- A mower backs into its dock by an infrared beacon. This part closes the notch in the tail of its shell and carries the receiver that looks out to the rear.
- Positions: heights above ground, widths from the centreline, lengths behind the drive axle.
- Shell notch: 44.2 mm wide, top edge at 229.1 mm, open below. The shell's wall is 2.8 mm thick and slopes down to the rear, where it ends at 104 mm.
- Lower body: its rim passes under the notch and rises to 212.4 mm at the tail.
- Receiver: a block of 9 × 9 mm, 6 mm deep, looking rearward, centred at 221 mm height. It is bonded on.
- Rain, sun and hose jets from outside.
- Quantity: 100,000 a year.

A flat pane would have to follow the sloping tail and would give the receiver no square seat. I make a cup instead, open to the front. It is 44 mm wide, 16 mm high and 12 mm deep, so its sides pass through the shell's wall and are glued there. The gap is 0.1 mm at the front of the joint, and the draft opens it to 0.2 mm at the tail.

The closed end is 2 mm thick and stands upright at 105 mm, so the beam goes through it squarely; the receiver is bonded to its inner face. The bottom lies at 213 mm at the open end and rises by 0.1 mm with the draft, so it is 0.7 mm clear of the lower body's rim at the tail.

The material is polycarbonate, dyed black with a dye that passes infrared. Injection moulding gives the cup in a plain two-part mould: walls of 2 mm throughout, 0.6° of draft toward the closed end, and a 1 mm radius round its floor.

The part in build123d (millimetres):

```python
"""Dock window."""

import math
from build123d import *

DOCK_WINDOW = (93, 105, 22, 213, 229)  # x0, x1, half width, z0, z1
TOP, FRONT = Plane.XY, Plane.YZ


def tan(degrees):
    return math.tan(math.radians(degrees))


def box(u0, u1, v0, v1, radius=0):
    return [(u0, v0, radius), (u1, v0, radius), (u1, v1, radius), (u0, v1, radius)]


def grown(corners, by):
    """The outline moved outward; its radii follow."""
    points = [Vector(c[0], c[1]) for c in corners]
    hand = math.copysign(1, sum(a.cross(b).Z for a, b in zip(points, points[1:] + points[:1])))
    moved = []
    for k, point in enumerate(points):
        a, b = (point - points[k - 1]).normalized(), (points[(k + 1) % len(points)] - point).normalized()
        point = point + Vector(a.Y + b.Y, -a.X - b.X) * (hand * by / (1 + a.dot(b)))
        radius = corners[k][2] if len(corners[k]) > 2 else 0
        moved.append((point.X, point.Y, radius and max(radius + by * hand * math.copysign(1, a.cross(b).Z), 0.2)))
    return moved


def loop(corners, plane=TOP, height=0):
    points = [plane.from_local_coords((c[0], c[1], height)) for c in corners]
    turns = []
    for k, point in enumerate(points):
        radius = corners[k][2] if len(corners[k]) > 2 else 0
        a, b = (points[k - 1] - point).normalized(), (points[(k + 1) % len(points)] - point).normalized()
        half = math.radians(a.get_angle(b)) / 2
        back, crown = radius / math.tan(half), radius / math.sin(half) - radius
        turns.append((point + a * back, point + (a + b).normalized() * crown, point + b * back) if radius else (point,))
    edges = []
    for turn, following in zip(turns, turns[1:] + turns[:1]):
        if len(turn) == 3:
            edges.append(Edge.make_three_point_arc(*turn))
        if (turn[-1] - following[0]).length > 1e-6:
            edges.append(Edge.make_line(turn[-1], following[0]))
    return Wire(edges)


def prism(corners, start, end, draft=0, plane=TOP):
    """The outline at height start, drawn to height end; it narrows by the draft, or widens if that is negative."""
    if not draft:
        return Solid.extrude(Face(loop(corners, plane, start)), plane.z_dir * (end - start))
    far_end = grown(corners, -abs(end - start) * tan(draft))
    return Solid.make_loft([loop(corners, plane, start), loop(far_end, plane, end)], ruled=True)


def rounded(corners, start, end, radius, draft, plane=TOP):
    """A prism whose edges at the height end are rounded."""
    solid = prism(corners, start, end, draft, plane)
    return solid.fillet(radius, solid.faces().sort_by(Axis((0, 0, 0), plane.z_dir * (end - start)))[-1].edges())


def cut(*tools):
    add(list(tools), mode=Mode.SUBTRACT)


front, rear, half, low, high = DOCK_WINDOW
with BuildPart() as window:
    add(prism(box(-half, half, low, high, 1), front, rear, 0.6, FRONT))
    cut(rounded(box(2 - half, half - 2, low + 2, high - 2, 1.4), front - 1, rear - 2, 1, 0.6, FRONT))

result = window.part
```
